- Removable cover for the near side of a driverless truck's drive compartment, and for the strip of deck above it. It carries a stop button, a lamp, a horn and a cooling fan.
- Datum: steering axis and floor; x toward the forks, the near side is -y.
- Frame: side face at y = -400, M6 thread at x = 55, z = 285. Top face at z = 840, M6 thread at x = 85, y = -328.
- Rear: lies on a post whose front edge runs from (200, 250) to (231, 840) in x, z. A radius of 70 fills the corner between post and skirt top.
- Front: the hood's edge runs through (-10, 845), (-47, 345), (-85, 250); it must not rub.
- Below: skirt top at z = 250. Deck sheet: edge at y = -310, top at 842.
- 22 mm devices: stop button (30, -362) and lamp (157, -350) on top; horn at x = 163, z = 688.
- Fan: 120 square, screws on 105, at x = 108, z = 436, behind a 124 mm grille.
- 60 a year.

Technicians take this cover off to reach the drive, so two M6 screws hold it: one in the side, one on top. It is 2 mm DC01, laser-cut with all its openings and bent once, with an inside radius of 8. The top flange is 91 wide. It lies on the frame at its screw, 65 mm from the stop button, and ends 1 mm short of the deck sheet at the same height.

The front edge follows the hood's at 3 mm along x, and at up to 4.3 mm near the top, enough for a formed hood's spread. At the rear a small tab lies on the post and keeps the lower edge from being pushed in.

The fan blows through a 110 mm hole. Its four screws pass through grille and panel together, and four M3 threads hold the grille's edges between them. The device holes are 22.3, the standard size. Edges are brushed before coating, since the panel is handled.

The model, in FreeCAD:

```python
"""Near side panel."""

import math
import FreeCAD as App
import Part
from FreeCAD import Vector

DOWN = Vector(0, 0, -1)
FAR = Vector(0, 1, 0)
SIDES = (-1, 1)
CLEAR = {3: 3.4, 4: 4.5, 5: 5.5, 6: 6.6, 8: 9, 10: 11, 12: 13.5, 14: 15.5}  # ISO 273, medium
EDGE_BREAK = 0.3  # on cut edges that a hand meets; what is too large for the tumbler is brushed


def grid(u, v, du, dv):
    return [(u + a * du / 2, v + b * dv / 2) for a in SIDES for b in SIDES]


HALF = 400
SKIRT_TOP = 250
DECK_Z = 840
POST_FOOT, POST_X = (205, 335), 231  # the side post's front edge, at its foot and top
SKIN_T = 2
SKIN_Y = HALF + SKIN_T
SEAM = [(-10, DECK_Z + 5), (-47, 345), (-85, SKIRT_TOP)]  # the hood's rear edge
SEAM_GAP = 3
DECK_HALF = 310
PANEL_R, PANEL_SCREW, PANEL_TOP_SCREW = 8, (55, 285), (85, 328)
FAN_AT = (108, 436)
FAN_HOLES = 105
HORN_AT = (163, 688)
GRILLE_EDGE_SCREWS = grid(0, 0, 72, FAN_HOLES)
PANEL_TAB = (185, 210, 310, 346)  # it lies on the side post
BUTTON_HOLE = 22.3  # IEC 60947-5-1
STOP_BUTTON_AT, AMBER_LAMP_AT = (30, 362), (157, 350)


def side_view(y):
    """Sketch plane (x, z) at y."""
    return App.Placement(Vector(0, y, 0), App.Rotation(Vector(1, 0, 0), 90))


def end_view(x):
    """Sketch plane (y, z) at x."""
    return App.Placement(Vector(x, 0, 0), App.Rotation(Vector(1, 1, 1), 120))


def outline(plane, *corners):
    """A face through corners (u, v); a third number rounds the corner."""
    runs = []
    for before, corner, after in zip(corners[-1:] + corners[:-1], corners, corners[1:] + corners[:1]):
        p, r = Vector(corner[0], corner[1], 0), corner[2] if len(corner) > 2 else 0
        run = [p]
        if r:
            a = (Vector(before[0], before[1], 0) - p).normalize()
            b = (Vector(after[0], after[1], 0) - p).normalize()
            half = a.getAngle(b) / 2
            middle = (a + b).normalize()
            run = [p + a * (r / math.tan(half)), p + middle * (r / math.sin(half) - r), p + b * (r / math.tan(half))]
        runs.append([plane.multVec(point) for point in run])
    edges = []
    for run, following in zip(runs, runs[1:] + runs[:1]):
        if len(run) == 3:
            edges.append(Part.Arc(*run).toShape())
        if (run[-1] - following[0]).Length > 1e-6:
            edges.append(Part.makeLine(run[-1], following[0]))
    return Part.Face(Part.Wire(edges))


def oblong(plane, u0, u1, v0, v1, r=0):
    return outline(plane, (u0, v0, r), (u1, v0, r), (u1, v1, r), (u0, v1, r))


def on_y(y, points):
    return [Vector(u, y, v) for u, v in points]


def drill(plate, d, points, way, depth):
    return plate.cut([Part.makeCylinder(d / 2, depth, p, way) for p in points])


def break_edges(plate, thickness, size):
    """Chamfers the cut edges on both faces of a plate, flat or bent."""
    skins = [face for face in plate.Faces if 2 * face.Area > thickness * sum(edge.Length for edge in face.Edges)]
    rims = [edge for face in skins for edge in face.Edges]
    return plate.makeChamfer(size, [edge for edge in rims if sum(edge.isSame(other) for other in rims) == 1])


top, r = DECK_Z + SKIN_T, PANEL_R
seam = [(x + SEAM_GAP, z) for x, z in SEAM]

panel = outline(
    end_view(seam[2][0]),
    (-SKIN_Y, SKIRT_TOP),
    (-HALF, SKIRT_TOP),
    (-HALF, DECK_Z, r),
    (-DECK_HALF - 1, DECK_Z),
    (-DECK_HALF - 1, top),
    (-SKIN_Y, top, r + SKIN_T),
).extrude(Vector(POST_X - seam[2][0], 0, 0))
side = outline(
    side_view(0),
    (seam[0][0], top + 1),
    (seam[0][0], DECK_Z - 12),
    (*seam[1], 60),
    seam[2],
    (POST_FOOT[0] - 2, SKIRT_TOP, 75),
    (POST_X - 2, DECK_Z - 12),
    (POST_X - 2, top + 1),
).extrude(Vector(0, -SKIN_Y - 1, 0))
panel = panel.common(side).removeSplitter().Solids[0]
panel = break_edges(panel, SKIN_T, EDGE_BREAK)

tab = oblong(side_view(-HALF), *PANEL_TAB, 8).extrude(Vector(0, -SKIN_T, 0))
tab = break_edges(tab, SKIN_T, EDGE_BREAK)
panel = panel.fuse(tab).removeSplitter()

panel = drill(panel, CLEAR[6], on_y(-SKIN_Y, [PANEL_SCREW]), FAR, SKIN_T)
panel = drill(panel, CLEAR[6], [Vector(PANEL_TOP_SCREW[0], -PANEL_TOP_SCREW[1], top)], DOWN, SKIN_T)
panel = drill(panel, BUTTON_HOLE, [Vector(x, -y, top) for x, y in (STOP_BUTTON_AT, AMBER_LAMP_AT)], DOWN, SKIN_T)
panel = drill(panel, BUTTON_HOLE, on_y(-SKIN_Y, [HORN_AT]), FAR, SKIN_T)
panel = drill(panel, FAN_HOLES + 5, on_y(-SKIN_Y, [FAN_AT]), FAR, SKIN_T)
panel = drill(panel, CLEAR[4], on_y(-SKIN_Y, grid(*FAN_AT, FAN_HOLES, FAN_HOLES)), FAR, SKIN_T)
panel = drill(panel, 3, on_y(-SKIN_Y, [(FAN_AT[0] + u, FAN_AT[1] + v) for u, v in GRILLE_EDGE_SCREWS]), FAR, SKIN_T)

result = panel.removeSplitter()
Part.show(result)
```
